Needed: a spring that returns a hinge's latch lever, 500,000 a year, for indoor use in kitchen damp.

Positions are from the latch pin's axis, x toward the door and y up, and from the middle plane.
- The pin is 2 mm in diameter.
- The lever turns 20° between rest and release. Its flanges are 7.4 mm apart inside, and the front upper edge of its web lies at (-3.9, -0.4). The spring presses the web down.
- The other end rests on a carrier cheek: top edge at y 3.3, from 4.85 to 5.85 mm off the middle plane.
- The hinge arm's underside comes down to about y 4.1 above that cheek at full adjustment.
- At a grip 9.9 mm from the pin, the finger should feel at least 3 N at rest and no more than 15 N at release.

A torsion spring round the pin needs no seat of its own. It is wound from 0.8 mm stainless 301 spring wire, which needs no plating.

The coil's 2.4 mm bore leaves 0.4 mm over the pin for the coil to tighten. About 6.3 turns at 0.88 mm pitch take 6.3 mm, inside the 7.4 mm between the lever's flanges. A 5 mm straight tail lies on the lever's web. The other leg rises at 70° and bends sideways over the cheek's top edge; its upper side lies at y 4.1, so the arm may just touch this springy leg at full adjustment.

The rate is E d⁴ / (64 D N) = 190,000 x 0.41 / (64 x 3.2 x 6.3) = 60 N mm per radian. The tail is left 36° further out than it sits, which gives 38 N mm at rest, or about 4 N at the grip. At release the bend is 56° and the torque 59 N mm, about 6 N. The wire then sees 59 / 0.05 = 1,200 MPa.

The model, in FreeCAD:

```python
"""Latch spring. About its own axis, z. The tail presses the lever's grip down; the hook lies on the carrier's cheek."""

import math
import FreeCAD as App
import Part
from FreeCAD import Vector


def polar(length, angle):
    return Vector(length * math.cos(math.radians(angle)), length * math.sin(math.radians(angle)), 0)


def bearing(way):
    return math.degrees(math.atan2(way.y, way.x))


CHEEK_TOP = -2.1
LATCH_PIVOT = Vector(8.9, -5.4, 0)
LEVER_TOP = -5.8
LEVER_WEB_END = 5
WIRE_D = 0.8
COIL_R = 1.6
COIL_PITCH = 0.88
COILS = 6
TAIL_L, LEG_RISE, HOOK_R, HOOK_Y = 5, 70, 1, 5.8
TO_LEVER = Vector(LEVER_WEB_END, LEVER_TOP, 0) - LATCH_PIVOT
TAIL_RISE = bearing(TO_LEVER) + 90 + math.degrees(math.acos((COIL_R + WIRE_D / 2) / TO_LEVER.Length))
COIL_TURN = 360 * COILS + LEG_RISE - TAIL_RISE
COIL_L = COIL_PITCH * COIL_TURN / 360
LEG_ROOT = LATCH_PIVOT + polar(COIL_R, LEG_RISE - 90)
LEG_L = (CHEEK_TOP + WIRE_D / 2 - LEG_ROOT.y) / math.sin(math.radians(LEG_RISE))

wound = Part.makeHelix(COIL_PITCH, COIL_L, COIL_R)
wound.Placement = App.Placement(Vector(0, 0, -COIL_L / 2), App.Rotation(Vector(0, 0, 1), TAIL_RISE - 90))
coil = wound.Edges[0]
coil_start, coil_end = coil.Vertexes[0].Point, coil.Vertexes[-1].Point
tail_end = coil_start - polar(TAIL_L, TAIL_RISE)
knee = coil_end + polar(LEG_L, LEG_RISE)
bend_start = knee - polar(HOOK_R, LEG_RISE)
bend_end = knee + Vector(0, 0, HOOK_R)
bend_reach = HOOK_R * math.sin(math.radians(45))
bend_mid = bend_start + polar(bend_reach, LEG_RISE) + Vector(0, 0, HOOK_R - bend_reach)

path = Part.Wire(
    [
        Part.LineSegment(tail_end, coil_start).toShape(),
        coil,
        Part.LineSegment(coil_end, bend_start).toShape(),
        Part.Arc(bend_start, bend_mid, bend_end).toShape(),
        Part.LineSegment(bend_end, Vector(knee.x, knee.y, HOOK_Y)).toShape(),
    ]
)

profile = Part.Wire(Part.Circle(tail_end, polar(1, TAIL_RISE), WIRE_D / 2).toShape())
spring = path.makePipeShell([profile], True, True)

result = spring
Part.show(result)
```
